This is the grip with which a user sets the outlet pressure of a compressed air regulator. It is fixed for good to a brass spindle.

Heights are from the underside of the spindle's collar, upward:
- Plain collar, 12 mm diameter, up to 6.1.
- Groove, 10 mm diameter, from 6.1 to 8.6.
- Knurled head, 12 mm diameter, from 8.6 to the end at 23.6.
- With the spindle fully down, the collar rests on a locknut 4.5 mm thick, which sits on the regulator's neck. Leave at least 6.5 mm between neck and grip for a spanner.
- Torque is about 1 N m, by bare or oily hand. The spindle carries the spring's thrust.
- Indoors, -10 to 60 °C.
- 20,000 a year.

At 1 N m a 56 mm wheel needs 1 / 0.028 = 36 N at the rim, which is easy even with oily fingers. I mould it in PA6 directly over the spindle. The plastic grips the knurl against turning and fills the groove against pulling off, so there is no screw to work loose.

The mould must close on something smooth, and the plain collar serves. The rim starts 3 mm above the collar's underside, which leaves 7.5 mm over the neck for the spanner.

A solid wheel would sink and cool slowly, so it is cored from below. The top is 2.8 mm thick, the hub has 2.5 mm round the knurl, and six 1.4 mm webs tie hub to rim. Twelve shallow panels, about 0.7 mm deep, give the grip. They run out at the lower edge, so they draw straight from the tool.

The part in build123d (millimetres):

```python
"""Handwheel. Its heights are from the rim's lower edge, 3 mm above the underside of the spindle's collar."""

from math import cos, radians, sin, tan
from build123d import *

AXIS_Z = 146
WHEEL_Z = 243
HEIGHT = 266.4
DRAFT = 0.6
BODY_TOP = 17
RELIEF_W = 2.5
RECESS_H = 2.1
BONNET_H = 63.5
SPINDLE_D = 10
LOCKNUT_H = 4.5
SPINDLE_L, TIP_R, TIP_L, COLLAR_D, KNURL_L, KEY_D = 63, 3.9, 5.5, 12, 15, 10
SPINDLE_RELIEF_D, SPINDLE_RELIEF_W = 8.6, 2
TRAVEL_IN = 9
WHEEL_R, WHEEL_H, PAD_R = 28, 21.5, 21
PANELS, PANEL_ANGLE, PANEL_H, PANEL_DEPTH = 12, 20, 17.5, 0.9
WHEEL_HUB_R, WEBS, WEB_T, WEB_H = 8.5, 6, 1.4, 12
REST_T = 2
DIMPLE_R = 5.7
DIMPLE_BEND = 4
DIMPLE_ANGLE = 60
RANGE_SPRING = dict(wire=3.6, outer=22, active_coils=5.5, free_length=46.2, fitted_length=43.5)  # 50 N/mm
CLAMPED_T = 0.9
DISH = 2
PLATE_T = 1.2
JOINT_Z = AXIS_Z + BODY_TOP
NECK_Z = JOINT_Z + BONNET_H
PILOT_H = RECESS_H - CLAMPED_T
PLATE_Z = JOINT_Z - PILOT_H - DISH
SPRING_Z = PLATE_Z + PLATE_T
REST_Z = SPRING_Z + RANGE_SPRING["fitted_length"]
DIMPLE_DEPTH = DIMPLE_R * tan(radians(DIMPLE_ANGLE)) - DIMPLE_BEND * (1 / cos(radians(DIMPLE_ANGLE)) - 1)
SPINDLE_Z = REST_Z + REST_T - DIMPLE_DEPTH
COLLAR_Z = NECK_Z + LOCKNUT_H + TRAVEL_IN - SPINDLE_Z


def section(*corners):
    """Half section in the XZ plane, from corners (r, z) or (r, z, fillet radius)."""
    with BuildSketch(Plane.XZ) as sketch:
        Polygon(*[corner[:2] for corner in corners], align=None)
        for r, z, radius in (corner for corner in corners if len(corner) == 3):
            fillet(sketch.vertices().sort_by_distance((r, z, 0))[0], radius)
    return sketch.sketch


def make_spindle():
    r, relief, collar, key = SPINDLE_D / 2, SPINDLE_RELIEF_D / 2, COLLAR_D / 2, SPINDLE_L - KNURL_L
    with BuildPart() as spindle:
        with BuildSketch(Plane.XZ):
            with BuildLine():
                RadiusArc((0, 0), (TIP_R, TIP_R), -TIP_R)
                # The plain collar stops on the locknut, and the handwheel's mould closes on it
                Polyline((TIP_R, TIP_R), (TIP_R, TIP_L), (r, TIP_L + r - TIP_R), (r, COLLAR_Z - SPINDLE_RELIEF_W),
                         (relief, COLLAR_Z - SPINDLE_RELIEF_W), (relief, COLLAR_Z), (collar, COLLAR_Z), (collar, key - RELIEF_W),
                         (KEY_D / 2, key - RELIEF_W), (KEY_D / 2, key), (collar, key), (collar, SPINDLE_L - 0.5),
                         (collar - 0.5, SPINDLE_L), (0, SPINDLE_L), (0, 0))
            make_face()
        revolve()
    return spindle.part


top, hub, wall = HEIGHT - WHEEL_Z, 0.5, 2.8
inside = WHEEL_R - PANEL_DEPTH - 1.8
with BuildPart() as wheel:
    revolve(section(
        (0, top), (PAD_R, top, 0.5), (PAD_R + 0.2, WHEEL_H), (WHEEL_R - 0.1, WHEEL_H, 3), (WHEEL_R, PANEL_H),
        (WHEEL_R - 0.2, 0), (inside, 0), (inside - 0.3, WHEEL_H - wall, 1), (PAD_R - 1, WHEEL_H - wall, 1),
        (PAD_R - 3, top - wall, 1), (WHEEL_HUB_R + 0.3, top - wall, 0.8), (WHEEL_HUB_R, hub), (0, hub),
    ))
    # Grip panels
    with BuildSketch():
        with PolarLocations(WHEEL_R, PANELS, 180 / PANELS):
            Rectangle(4, 2 * WHEEL_R * sin(radians(PANEL_ANGLE / 2)))
        Circle(WHEEL_R - PANEL_DEPTH, mode=Mode.SUBTRACT)
    extrude(amount=PANEL_H, taper=DRAFT, mode=Mode.SUBTRACT)
    # Webs from hub to rim
    with BuildSketch(Plane.XY.offset(top - wall + 0.2)):
        with PolarLocations((WHEEL_HUB_R + inside) / 2, WEBS):
            Rectangle(inside - WHEEL_HUB_R + 1, WEB_T)
    extrude(amount=-WEB_H, taper=DRAFT)
    with Locations((0, 0, SPINDLE_Z - WHEEL_Z)):
        add(make_spindle(), mode=Mode.SUBTRACT)

result = wheel.part
```
